We need a cover for the top of the robot's fixed scanner guard. It is the highest point of the robot and the first thing a customer sees from above.

It lies in a round recess, 60.6 mm in diameter and 1.4 mm deep, with a flat floor 1.6 mm thick. A 4 mm hole goes through the middle of that floor. The cover must not stand above the recess's rim, or it will catch under furniture.

It gets dust, wiping with a damp cloth and the odd scrape. When the owner turns the robot over to clean the brush, up to 32 N rests on it. Nothing has to pass through it, and it is never taken off. Quantity: 60,000 a year.

The face has to look good and lie flush, and the recess floor carries the load, so a plain disc is enough. I mould it in ABS in a polished cavity. As a separate piece it can be glossy without polishing the whole guard.

It is 60 mm in diameter, which leaves 0.3 mm all round for moulding tolerance, and 1.2 mm thick, 0.2 mm less than the depth of the recess. A disc of the full 1.4 mm would leave no room for the adhesive: on a film of about 0.1 mm it would stand 0.1 mm above the rim, which the brief forbids. The 0.2 mm gives 0.1 mm to the film and 0.1 mm to moulding tolerance. A 0.4 mm round on the upper edge takes away the sharp corner that a scrape would chip.

The gate goes in the middle of the hidden face. Its torn mark can stand 0.5 mm proud, and the 4 mm hole in the recess floor gives it room, so the disc still lies flat. The back is otherwise plain, which gives adhesive the full area.

CAD program (OpenSCAD, mm):

```openscad
// Turret disc.

$fn = 180;

turret_disc = 60;
thickness = 1.2;  // the recess is 0.2 deeper, for adhesive and tolerance
rounding = 0.4;
steps = 16;  // facets of the rounded edge

rotate_extrude()
    polygon(concat(
        [[0, 0], [turret_disc / 2, 0]],
        [for (i = [0 : steps])
            let (a = 90 * i / steps)
            [turret_disc / 2 - rounding + rounding * cos(a),
             thickness - rounding + rounding * sin(a)]],
        [[0, thickness]]
    ));
```
